A cooling unit keeps spare coolant, 25% propylene glycol in water, in a small vented tank from which a pump tops up the loop. Requirements for its shell:

1. Hold at least 12 litres.
2. Fit within 200 mm wide, 360 deep and 320 high.
3. Two threaded bosses below, for outlet and drain, and two above, for filler and level switch. Each pair is 70 mm apart across the width, centred. Their spigots are 24.8 mm in diameter and they are welded in.
4. The level switch's stem ends 226 mm below the top and must hang free.
5. No pressure beyond the liquid's own depth.
6. Years of contact with coolant, without rust or flaking paint.
7. 300 tanks a year.

Top and bottom need the same pair of holes, so I split the tank at mid-height into two identical trays, welded rim to rim. One piece is then made 600 times a year instead of two made 300 times.

Each tray is 180 × 300 mm and 140 deep. Together they hold 177 × 297 × 277 mm, about 14.5 litres, and the switch's stem ends some 50 mm above the floor.

Stainless 304 stands up to glycol and needs no coating inside. With less than 3 kPa at the bottom, 1.5 mm sheet is enough, and it can still be TIG welded. The blank is laser cut and folded with plain walls; the corners are closed by weld. The tank is pickled and passivated, inside too, only once the bosses and the rim are welded, as their heat would spoil an earlier treatment.

Two 25 mm holes lie 35 mm either side of the centre. They leave 0.1 mm round the bosses' spigots, which locates them for welding.

The model, in FreeCAD:

```python
"""Tank half."""

import FreeCAD as App
import Part
from FreeCAD import Vector

SKIN = 1.5
BOSS_HOLE = 25
TANK = (180, 300, 140)
TANK_BOSS_X = 35


def trough_block(across, along, depth, z, radius):
    """A block standing on z, with its two bottom edges along Y rounded."""
    block = Part.makeBox(across, along, depth, Vector(-across / 2, -along / 2, z))
    edges = [
        e for e in block.Edges
        if e.BoundBox.XLength < 0.001 and e.BoundBox.ZMax < z + 0.001
    ]
    return block.makeFillet(radius, edges)


def tray_walls(across, along, t, depth, radius):
    """A tray's floor with two walls, whose ends are square and stop 0.1 mm short of their neighbours' inner faces."""
    outer = radius + t
    strip = trough_block(across, along - 2 * outer, depth, 0, outer)
    inside = trough_block(across - 2 * t, along - 2 * outer, depth, t, radius)
    length = along - 2 * (t + 0.1)
    walls = [
        Part.makeBox(t, length, depth - outer, Vector(x, -length / 2, outer))
        for x in (-across / 2, across / 2 - t)
    ]
    return strip.cut(inside).multiFuse(walls).removeSplitter()


def tray(w, h, t, depth):
    """Sheet folded up all round from z = 0."""
    sides = tray_walls(w, h, t, depth, t)
    ends = tray_walls(h, w, t, depth, t).rotated(Vector(0, 0, 0), Vector(0, 0, 1), 90)
    return sides.fuse(ends).removeSplitter()


half = tray(*TANK[:2], SKIN, TANK[2])  # its corners are welded tight; the beads aren't drawn
for x in (-TANK_BOSS_X, TANK_BOSS_X):
    half = half.cut(Part.makeCylinder(BOSS_HOLE / 2, SKIN + 2, Vector(x, 0, -1)))

result = half
Part.show(result)
```
